We need a cover for the belt that drives a robot's wrist pitch. The belt runs on the forearm's near flank and must be reachable for tensioning. Indoors, IP40, 1,500 a year.

Datum: the pitch axis, with x toward the elbow, z up, and heights from the machined flank. The flank is a half round of radius 45 about the axis, and widens to ±46 at x = 194, where the forearm's full body begins with a step.

- Threads in the flank: M3, 6 deep, at x = 72 and 187, z = ±36.
- Reducer flange about the axis: Ø79, 7 high, with an M3 thread through it at x = −35.5, z = 0.
- Wires over the driven pulley, from x = 0 to 50: up to 26 high.
- Motor pulley at x = 153: Ø26, 21 high.
- Motor plate round it: 43 along x, 83 tall, 4 thick.

The cover carries only an occasional knock.

What lies under it gives the height: 21 mm at the motor pulley, 26 mm over the wires. The outer face therefore rises from about 24 mm at the step to 31 mm at the tip. With a 2.5 mm wall that leaves more than 1 mm over both.

I mould it in ABS V0 as one long shell, drafted toward the outside, with its edges rounded at 16 mm. It ends 0.4 mm short of the forearm's step and leans away from it, so it goes on without rubbing.

Four M3 × 25 screws stand in wells, on columns with 20 mm of plastic under the heads, and bite 5 mm. The wells are about 8 mm deep at x = 72 but only 3 mm at x = 187, where the heads' outer edges stand some 1.5 mm proud of the rounding. The tip would lift without a fifth. Its column stands on the reducer's flange, for which the underside is relieved 7 mm deep with 1.5 mm of room all round. The M3 × 16 there has 3 mm of thread in the steel, more than the 2.4 mm of an M3 nut. What must be spared is the ABS under the heads, so all five screws are tightened gently.

The model, in build123d:

```python
"""Near forearm cover.

It lies on its rim: z rises from the machined flank, y is the brief's z, and the pitch axis stands at x = -470."""

import math
from collections import namedtuple
from functools import cache
from build123d import *

FOREARM_LENGTH = 470
DRAFT = math.tan(math.radians(1.5))
LEAST_DRAFT = math.tan(math.radians(1.1))
COVER_WALL = 2.5
SEATS = {"near shoulder": 12, "far shoulder": 7, "arm": 7, "elbow": 4, "near forearm": 20, "far forearm": 10, "box": 4}  # plastic under each cover's screw heads
CLEARANCE = {3: 3.4, 4: 4.5, 5: 5.5, 6: 6.6, 8: 9.0}
COUNTERBORE = {3: 6.5, 4: 8.0, 5: 9.5, 6: 11.0, 8: 14.5}
J6_SHAFT = 10
Ring = namedtuple("Ring", "screw count circle")
Reducer = namedtuple("Reducer", "size ratio flange_d body_d output_d rear_d front flange length outer inner dowels shaft hollow grams")
REDUCERS = {
    "J1": Reducer(32, 50, 142, 115, 104, 112, 24, 14, 54, Ring(6, 12, 130), Ring(6, 12, 88), (6, 6), 45, 36, (1630, 1150, 820, 6)),
    "J2": Reducer(32, 100, 138, 113, 90, 113, 24, 13, 52, Ring(6, 12, 125), Ring(8, 8, 68), (6, 6), 19, 0, (1850, 1000, 330, 5)),
    "J3": Reducer(25, 80, 107, 86, 68, 82, 27, 10, 41, Ring(5, 8, 96), Ring(6, 8, 50), (4, 6), 14, 0, (1000, 450, 210, 4)),
    "J4": Reducer(20, 50, 88, 70, 60, 70, 20, 8, 40, Ring(4, 8, 80), Ring(4, 8, 50), (4, 4), 28, 23, (560, 270, 270, 3)),
    "J5": Reducer(17, 50, 79, 63, 52, 56, 20, 7, 32.5, Ring(4, 8, 71), Ring(4, 8, 40), (4, 4), 17, 11, (390, 190, 95, 3)),
    "J6": Reducer(14, 50, 64, 64, 42, 50, 1, 5, 28.5, Ring(3, 8, 57), Ring(4, 4, 30), (3, 5), J6_SHAFT, 12, (190, 100, 42, 2)),
}
NOSE_HALF = 49
EDGE_R = 16
TIP_R = 46
FAR_TIP_R = 39
COVER_END = -276
NEAR_FLANK = [(-60, -46), (-300, -67), (-530, -73)]  # top view
FAR_FLANK = [(-60, 47.5), (-300, 58), (-530, 61)]
NEAR_SEAT = 42
FAR_SEAT = 40
FOREARM_SCREWS = [(x, z) for x in (-398, -283) for z in (-36, 36)]
FOREARM_PADS = [(-369, -28), (-369, 28)]
NEAR = (0, -1, 0)
FAR = (0, 1, 0)
CUT, KEEP = Mode.SUBTRACT, Mode.INTERSECT


def on(point, way):
    """A place at a point whose z points that way; its x is the link's x, or y where z lies along x."""
    return Plane(point, (0, 1, 0) if abs(way[0]) > 0.999 else Vector(1, 0, 0) - Vector(way) * way[0], way).location


def band(circles, inset=0.0):
    """The face inside a band laid anticlockwise round circles (x, y, r); a negative r is a hollow bend."""
    rounds = [(Vector(x, y), r - inset) for x, y, r in circles]
    if len(rounds) == 1:
        return Face(Wire.make_circle(rounds[0][1], Plane(rounds[0][0])))
    spans = []
    for (a, ra), (b, rb) in zip(rounds, rounds[1:] + rounds[:1]):
        way, lean = (b - a).normalized(), (ra - rb) / (b - a).length
        out = way * lean + Vector(way.Y, -way.X) * math.sqrt(1 - lean * lean)
        spans.append((a + out * ra, b + out * rb))
    edges = []
    for (p, q), (after, _) in zip(spans, spans[1:] + spans[:1]):
        edges += [Edge.make_line(p, q), Edge.make_tangent_arc(q, q - p, after)]
    return Face(Wire(edges))


def tapered(circles, levels, plane=Plane.XY, mode=Mode.ADD):
    """A drafted body: the band at each (height over the plane, inset)."""
    return loft([plane.offset(h) * band(circles, inset) for h, inset in levels], ruled=True, mode=mode)


def across(circles, y0, y1, inset=0.0, mode=Mode.ADD, edge=0.0):
    """A side view drawn from y0 to y1, with draft both ways from the parting at y = 0, and a chamfer round both ends if one is given."""
    levels = [(y0, edge), (y0 + edge, 0), (0, 0), (y1 - edge, 0), (y1, edge)] if edge else [(y0, 0), (0, 0), (y1, 0)]
    return tapered(circles, [(-y, inset + more + abs(y) * DRAFT) for y, more in levels], Plane.XZ, mode)


def outline(points):
    return Face(Wire.make_polygon([Vector(*p) for p in points]))


def prism(points, z0, z1, plane=Plane.XY, mode=Mode.ADD):
    return extrude(plane.offset(z0) * outline(points), z1 - z0, dir=plane.z_dir, mode=mode)


def flanks(near, far):
    """A face between two arcs, each through three points."""
    return Face(Wire([Edge.make_three_point_arc(*near), Edge.make_line(near[2], far[2]), Edge.make_three_point_arc(*far[::-1]), Edge.make_line(far[0], near[0])]))


def flank_edges(builder):
    """The edges round the near and the far face."""
    faces = builder.faces().sort_by(Axis.Y)
    return faces[0].edges() + faces[-1].edges()


def flank(y, point=(0, 0), way=None):
    """A place at (x, z) on the face at y, looking outward."""
    return on((point[0], y, point[1]), way or (FAR if y > 0 else NEAR))


J5_AXIS = (-FOREARM_LENGTH, 0)
FAR_TIP = [(-FOREARM_LENGTH, 0, FAR_TIP_R), (-390, 153.3, 200), (0, 0, NOSE_HALF + 0.7), (-390, -153.3, 200)]


@cache
def forearm_form(wall=0.0, slim=False):
    """The whole forearm, from which its casting and both covers are cut; the far side's tip is the slim one."""
    with BuildPart() as form:
        across(FAR_TIP if slim else [(-FOREARM_LENGTH, 0, TIP_R), (0, 0, NOSE_HALF + 0.7)], -90, 90, wall)
        extrude(flanks([(x, y + wall) for x, y in NEAR_FLANK], [(x, y - wall) for x, y in FAR_FLANK]), 80, both=True, mode=KEEP)
        fillet([e for e in flank_edges(form) if e.center().X < -100], (10 if slim else EDGE_R) - wall)
    return form.part


def cover_form(body, inside, screws, size, seat, pads=(), grooves=False):
    """Adds the pads, and for each screw a boss and a well that ends at the seat's height; grooves are wells open to the side."""
    well, hole = COUNTERBORE[size] / 2, CLEARANCE[size] / 2
    with BuildPart() as outer:
        add(body)
        for points, r, top in pads:
            tapered([(x, y, r) for x, y in points], [(top - 7, -1.5), (top, 0)])
            for x, y in points:
                if (x, y) not in screws:
                    tapered([(x, y, 1.6)], [(top - 2, 0.1), (top + 1, 0)], mode=CUT)
        for x, y in screws:
            tapered([(x, y, well), *[(x + math.copysign(15, x), y, well)] * grooves], [(seat, 0), (seat + 80, -80 * LEAST_DRAFT)], mode=CUT)
    with BuildPart() as room:
        add(inside)
        for x, y in screws:
            tapered([(x, y, well + 1.8), *[(x + math.copysign(15, x), y, well + 1.8)] * grooves], [(-2, 0), (90, -92 * LEAST_DRAFT)], mode=CUT)
            tapered([(x, y, hole)], [(-1, -(seat + 1) * LEAST_DRAFT), (seat, 0)])
    return outer.part, room.part


FOREARM_TIP_SCREW = (-FOREARM_LENGTH - REDUCERS["J5"].outer.circle / 2, 0)


def forearm_cover_form(near):
    caps = []
    for wall in (0, COVER_WALL):
        with BuildPart() as cap:
            add(flank(-NEAR_SEAT if near else FAR_SEAT).inverse() * forearm_form(wall, not near))
            prism([(-540, -bool(wall)), (COVER_END - 0.4 - wall, -bool(wall)), (COVER_END - 1.4 - wall, 45), (-540, 45)], -60, 60, Plane.XZ, KEEP)
        caps.append(cap.part)
    if not near:
        return cover_form(*caps, FOREARM_SCREWS, 3, SEATS["far forearm"], [([p], 3.5, 20.5) for p in FOREARM_PADS])
    outer, inside = cover_form(*caps, [*FOREARM_SCREWS, FOREARM_TIP_SCREW], 3, SEATS["near forearm"], [([p], 3.5, 29.5) for p in FOREARM_PADS])
    with BuildPart() as room:
        add(inside)
        tapered([(*J5_AXIS, REDUCERS["J5"].flange_d / 2 + 1.5)], [(-1, -0.2), (REDUCERS["J5"].flange, 0)])  # the tip's boss stands on the reducer's flange
    return outer, room.part


form = forearm_cover_form(near=True)

with BuildPart() as piece:
    add(form[0])
    add(form[1], mode=CUT)

result = piece.part
```
